The rear half of a robot's instrument mast carries a sprung 1.6 kg scanner outdoors; 150 are needed a year. Positions are height above the mast's foot, then distance forward of its rear face; the sides lie 59 mm from the middle. The front shell, 3 mm thick, overlaps both sides from 34 mm forward and takes M4 screws at heights 61, 108, 184 and 345, 47 forward. Its cap closes the top at 377, with a weld bead inside the shell just below. Foot cleats take M4 at 23, 18 and 47 forward. Rod posts take M5 at 126 and 326, 20 forward, on both sides. On the right, a sensor takes M4 at 56 and 94 with its lead at 75, all 18 forward; on the left, an aerial post takes M5 at 94, 16 forward. The rear face has a 12 mm cable grommet at 108 and an M5 stop screw at 180, both central.

Everything bolts to three flat faces, so a channel folded from one laser-cut sheet does the job: 118 mm wide, 57 mm deep and 375.5 mm long, in aluminium 5052.

The thread sets the thickness. The shell's M4 screws are tapped straight into the flanges, and 4 mm gives them more than five pitches without nuts inside a closed mast. Strength is not the limit: a 3 g jolt on the scanner, about 250 mm above the cleats, bends the channel with 12 N m, or some 2 MPa.

The flanges reach 57 mm forward, 23 mm under the shell, so its screws sit well inside the overlap. In the top 4 mm they are cut back to 37 mm. That is still 3 mm under the shell, so the cap's weld must stop 5 mm short of the shell's rear edge to clear them. The channel ends 1.5 mm below the cap, and sealant fills that gap and takes up errors in length.

CAD program (FreeCAD, mm):

```python
"""Mast spine. The cap beds on its top edge in sealant; inside the shell its flanges are cut back for the cap's weld.
The mast's foot is at z = 452 and its rear face at x = 220; forward is -x, and right is +y."""

import FreeCAD as App
import Part
from FreeCAD import Vector

EAST = Vector(1, 0, 0)
NORTH = Vector(0, 1, 0)
SOUTH = Vector(0, -1, 0)
BOTH = (-1, 1)
CLEAR = {2: 2.4, 3: 3.4, 4: 4.5, 5: 5.5, 6: 6.6, 8: 9}


def spot(x, y, z, way):
    """A place and the way it points: out of a hole, or from a screw's tip to its head."""
    return Vector(x, y, z), way


LID_TOP = 446
PLATE_T = 6
PLATE_Z = LID_TOP + PLATE_T
MAST_SEAM = 186
MAST_BACK = 220
MAST_Y = 62
MAST_TOP = 832
MAST_T = 3
SPINE_Y, SPINE_FRONT, SPINE_T = MAST_Y - MAST_T, 163, 4
MAST_CAP_GAP = 1.5  # over the spine: sealant takes up what shell and spine are out in length
MAST_SCREWS = [spot(173, side * MAST_Y, z, Vector(0, side, 0)) for side in BOTH for z in (513, 560, 636, 797)]
CLEAT_X = (173, 202)
CLEAT_SIDE_SCREWS = [spot(x, side * y, 475, Vector(0, side, 0)) for side in BOTH for x, y in zip(CLEAT_X, (MAST_Y, SPINE_Y))]
ROD_X = 200
SLIDER_Z = 678
ROD_SPAN = 200
ROD_POSTS = [spot(ROD_X, side * SPINE_Y, SLIDER_Z + k * ROD_SPAN / 2, Vector(0, side, 0)) for side in BOTH for k in BOTH]
LIDAR_STOP_Z = 632
AERIAL_POST = spot(204, -SPINE_Y, 546, SOUTH)
WEATHER_SCREWS = [spot(202, SPINE_Y - SPINE_T, z, SOUTH) for z in (508, 546)]
LIDAR_GROMMET, LIDAR_STOP = spot(MAST_BACK, 0, 560, EAST), spot(MAST_BACK, 0, LIDAR_STOP_Z, EAST)


def block(back, half, radius):
    """A block from the spine's front to back, as high as the spine, with its two upright rear edges rounded."""
    box = Part.makeBox(back - SPINE_FRONT, 2 * half, high - low, Vector(SPINE_FRONT, -half, low))
    edges = [e for e in box.Edges if e.CenterOfMass.x > back - 0.01 and e.BoundBox.ZLength > 1]
    return box.makeFillet(radius, edges)


def drill(places, d, depth, below=0):
    """Cylinders to cut, against the way of each place."""
    return [Part.makeCylinder(d / 2, depth, point - way * (below + depth), way) for point, way in places]


t = SPINE_T
low, high = PLATE_Z, MAST_TOP - MAST_T - MAST_CAP_GAP
bare = MAST_SEAM - 3

# sheet bent with inside radius t
spine = block(MAST_BACK, SPINE_Y, 2 * t).cut(block(MAST_BACK - t, SPINE_Y - t, t))
spine = spine.cut(Part.makeBox(bare - SPINE_FRONT + 1, 2 * SPINE_Y + 2, 5, Vector(SPINE_FRONT - 1, -SPINE_Y - 1, high - 4)))

holes = drill(MAST_SCREWS, 4, t, MAST_T)
holes += drill(CLEAT_SIDE_SCREWS + WEATHER_SCREWS, CLEAR[4], 2 * t)
holes += drill(ROD_POSTS + [AERIAL_POST, LIDAR_STOP], CLEAR[5], t)
holes += drill([LIDAR_GROMMET], 12, t)
holes += drill([spot(202, SPINE_Y, 527, NORTH)], 9, t)  # for the weather sensor's lead
spine = spine.cut(holes)

result = spine.removeSplitter()
Part.show(result)
```
